- One of two identical bars that let a robot's lid and head lift off by hand. The lower is glued in the torso, the upper under the lid.
- Datum: the bar's centre; x across the torso.
- The torso's side walls are at x = ±33.
- At each end a peg stands 5.5 mm up from its shoulders, through the lower bar and into the upper. It fills x = 30 to 33 and is 6 mm wide, on the bar's centre line.
- The two bars together fill exactly 6 mm between the pegs' shoulders and the lid.
- Magnets to use: discs 6 mm across and 3 mm thick; a touching pair holds 5.5 N.
- The pair of bars must hold with at least 8 N.
- A radio receiver, 26 × 13 mm, is taped under the middle of the lower bar.
- 20 needed a year.

Two equal bars in 6 mm make each one 3 mm thick, which is also the magnets' thickness. Set in through holes, the magnets end flush with both faces and touch when the bars meet. One pair gives only 5.5 N, so there are two, for 11 N.

The bar is laser cut from 3 mm plywood, 65.4 × 14 mm, which leaves 0.3 mm to each wall. A notch in each end, 6.3 mm wide, slides over the peg with 0.3 mm of play and so locates the lid both ways.

The magnet seats are 6.2 mm across, with room for glue, and leave 3.9 mm of wood on either side. At x = ±22 they clear the receiver, which ends at ±13, and stay 4.6 mm from the notches.

CAD program (build123d, mm):

```python
"""Lid bar. The origin is in the middle of its lower face."""

from build123d import *

TORSO_W = 72
WALL = 3  # thickness of the torso's walls
INNER_X = TORSO_W / 2 - WALL
PLY = 3
PLY_PLAY = 0.3
BAR_W = 14
PEG_W = 6
MAGNET_D = 6
MAGNET_X = 22
GLUE_GAP = 0.2

with BuildPart() as bar:
    with BuildSketch():
        Rectangle(2 * (INNER_X - PLY_PLAY), BAR_W)
        with GridLocations(2 * INNER_X, 0, 2, 1):
            Rectangle(2 * (PLY + PLY_PLAY), PEG_W + PLY_PLAY, mode=Mode.SUBTRACT)
        with GridLocations(2 * MAGNET_X, 0, 2, 1):
            Circle((MAGNET_D + GLUE_GAP) / 2, mode=Mode.SUBTRACT)
    extrude(amount=PLY)

result = bar.part
```
